The forearm of a robot is rolled by a servo motor through a spur pair. Design the gear on the motor. Distances are from the motor's mounting face.

- Shaft: 14 mm, with a 5 mm key; shoulder at 4 mm, end at 30 mm, M5 thread in the end for a screw and washer.
- Mating wheel: module 1, 88 teeth, 20° pressure angle, 10 mm wide, between 20 and 30 mm. Its axis is 66 mm away.
- The gear goes in together with the motor, through a 50 mm bore.
- Peak torque 1.1 Nm, top speed 4,500 rpm, both ways, in fluid grease.
- No play along the shaft, and little backlash in the teeth: the robot must repeat to ±0.1 mm.
- 400 a year.

The axis distance of 66 mm and the wheel's 88 teeth leave 44 for this gear. Its tips measure 46 mm and pass the 50 mm bore.

The tooth force is small: 1.1 / 0.022 = 50 N. Wear and backlash matter more, so I use 16MnCr5, turned, hobbed and case hardened, with the bore ground afterwards to run true. The teeth are thinned by only 0.05 mm.

They are 11 mm wide, from 19.3 to 30.3 mm, and so cover the wheel at both ends. A 24 mm hub continues to the shaft's shoulder and leaves 2.7 mm over the keyway. The gear ends 0.3 mm beyond the shaft. The end screw's washer therefore presses on the gear and clamps it against the shoulder, which takes out all play along the shaft.

The model, in CadQuery:

```python
"""Roll pinion. The motor's mounting face is z = 0, and its shaft points to -z."""

from math import acos, cos, degrees, pi, radians, sin, tan
import cadquery as cq

LEAD_IN = 0.5


def polar(radius, angle):
    return radius * cos(radians(angle)), radius * sin(radians(angle))


def flank(module, teeth, radius, backlash):
    """Half the angle that a 20 degree involute tooth spans at a radius."""
    base = module * teeth / 2 * cos(radians(20))
    involute = lambda angle: tan(angle) - angle
    return degrees((pi * module / 2 - backlash) / (module * teeth) + involute(radians(20)) - involute(acos(base / radius)))


def gear_profile(module, teeth, backlash=0.05):
    """The points of a spur gear's teeth, with a tooth on +x: root, pitch and tip going up, then tip, pitch and root going down."""
    pitch = module * teeth / 2
    root, tip = pitch - 1.25 * module, pitch + module
    places = [(root, -1), (pitch, -1), (tip, -1), (tip, 1), (pitch, 1), (root, 1)]
    return [[polar(r, 360 * k / teeth + side * flank(module, teeth, r, backlash)) for r, side in places]
            for k in range(teeth)]


# makers' standard frame: AC servo 400 W 1.3 Nm 200 V 2.4 A
PILOT_H = 3
SHAFT, SHAFT_L = 14, 30
KEY = 5
KEY_RISE = 2.3  # DIN 6885 keyway in the hub, by the key's width

J4_TEETH = 44
J4_MODULE = 1
J4_FACE = 10  # width of the wheel
NIP = 0.3  # a hub stands proud of its shaft, so that the end screw clamps it
PINION_HUB = 24

top, end = -PILOT_H - 1, -SHAFT_L - NIP

teeth = gear_profile(J4_MODULE, J4_TEETH)
outline = cq.Workplane("XY", origin=(0, 0, end)).moveTo(*teeth[0][0])
for k, (root_1, pitch_1, tip_1, tip_2, pitch_2, root_2) in enumerate(teeth):
    if k:
        outline = outline.lineTo(*root_1)
    outline = outline.threePointArc(pitch_1, tip_1).lineTo(*tip_2).threePointArc(pitch_2, root_2)

pinion = (
    outline.close().extrude(J4_FACE + 1)
    .faces(">Z").workplane().circle(PINION_HUB / 2).extrude(top - end - J4_FACE - 1)
    .faces(">Z").workplane().hole(SHAFT)
    .faces(">Z").edges(cq.selectors.RadiusNthSelector(0)).chamfer(LEAD_IN)
)

reach = SHAFT / 2 + KEY_RISE
keyway = cq.Workplane("XY", origin=(reach / 2, 0, end)).rect(reach, KEY).extrude(top - end)

result = pinion.cut(keyway)
```
